A curved door turns 85 degrees about a vertical axis. A motor's pinion moves it through this toothed part, which rides on the door. Datum: that axis, and the flat top of the door's flange; angles from the door's middle, anticlockwise from above.

- The flange starts at radius 170 and spans ±44 degrees. It has 3.4 mm holes at radius 176, at ±14 and ±40 degrees.
- Brass pinion, 20 teeth, module 1.5, 20 degree flanks, 8 mm wide, centred at radius 150. It meshes from -42.5 to +42.5 degrees.
- Up to 55 N at the teeth. No grease, and quiet.
- A 6 mm lock bolt drops through at radius 176, +20 degrees. A magnet, 6 × 3 mm, sits on the flange at radius 173.5, -5 degrees.
- The door's rollers start at radius 184.
- 2,000 a year.

The pinion runs inside the curve, so this is a piece of an internal gear. Its pitch radius is 150 + 15 = 165 mm, or 220 teeth for a full ring. The sector spans 47 degrees each side, more than four beyond the last point of mesh.

Acetal runs dry and quietly on brass, and moulding forms all the teeth at once. The tooth gaps are 0.3 mm wide of nominal, for play.

The toothed rim is 6 mm high, within the pinion's 8. A tooth sees about 55 / (6 × 1.5 × 0.5) = 12 MPa, which acetal bears easily. From radius 169.5 outward the part is only 3 mm thick: enough for the screws, and as deep as the magnet. It ends at 182, 2 mm short of the rollers.

The bolt's hole is 8 mm, so the 6 mm bolt still drops in if the door stops up to 1 mm off.

The model, in FreeCAD:

```python
"""Door rack. A sector of an internal gear with 20 degree flanks.

The door's middle lies along +y, so the brief's angle 0 is 90 degrees here.
"""

import math
import FreeCAD as App
import Part
from FreeCAD import Vector

WALL = 3
DOOR_R = 195
DOOR_TRAVEL = 85
MODULE = 1.5
RACK_TEETH = 220
RACK_HALF_TEETH = 28
RACK_H = 6
BACKLASH = 0.3
RACK_SCREW_R, RACK_SCREWS = 176, (-40, -14, 14, 40)
LATCH_R = 176
LATCH_ANGLE = 110
BOLT_HOLE = 8
MAGNET_ANGLE = 85
SWITCH_R = 173.5
CLEAR = {3: 3.4, 4: 4.5, 5: 5.5, 6: 6.6, 8: 8.4, 12: 13}  # ISO 273 medium; fine from M8


def tan(degrees):
    return math.tan(math.radians(degrees))


def polar(radius, degrees):
    return Vector(radius * math.cos(math.radians(degrees)), radius * math.sin(math.radians(degrees)), 0)


def holes(points, d, depth):
    """Round holes from a plane along its normal."""
    return [Part.makeCylinder(d / 2, depth, point) for point in points]


def tube(outside, bore, z0, z1):
    base = Vector(0, 0, z0)
    return Part.makeCylinder(outside / 2, z1 - z0, base).cut(Part.makeCylinder(bore / 2, z1 - z0, base))


LATCH_AT = polar(LATCH_R, LATCH_ANGLE)
SWITCH_ANGLES = (MAGNET_ANGLE, MAGNET_ANGLE - DOOR_TRAVEL)
SWITCHES = [polar(SWITCH_R, angle) for angle in SWITCH_ANGLES]
RACK_HOLES = [polar(RACK_SCREW_R, 90 + angle) for angle in RACK_SCREWS]
RACK_R = MODULE * RACK_TEETH / 2
RACK_OUT_R = 182

pitch = 360 / RACK_TEETH
flank = [(r, math.degrees(((math.pi * MODULE / 2 + BACKLASH) / 2 + (RACK_R - r) * tan(20)) / r)) for r in (RACK_R - 0.9 * MODULE, RACK_R + 1.25 * MODULE)]
gap = [(r, -a) for r, a in flank] + flank[::-1]
half = (RACK_HALF_TEETH + 0.75) * pitch
teeth = [polar(r, 90 + k * pitch + a) for k in range(-RACK_HALF_TEETH, RACK_HALF_TEETH + 1) for r, a in gap]

ends = [polar(RACK_OUT_R, 90 + a) for a in (half, 0, -half)]
back = Part.Arc(*ends).toShape()
front = Part.makePolygon([ends[2], polar(flank[0][0], 90 - half), *teeth, polar(flank[0][0], 90 + half), ends[0]])
rack = Part.Face(Part.Wire([back] + front.Edges)).extrude(Vector(0, 0, RACK_H))
rack = rack.cut(tube(2 * DOOR_R, 2 * RACK_R + 6 * MODULE, WALL, RACK_H))
rack = rack.cut(holes(RACK_HOLES, CLEAR[3], WALL))
rack = rack.cut(holes([LATCH_AT], BOLT_HOLE, WALL))
rack = rack.cut(holes([SWITCHES[0]], 6.1, WALL))

result = rack
Part.show(result)
```
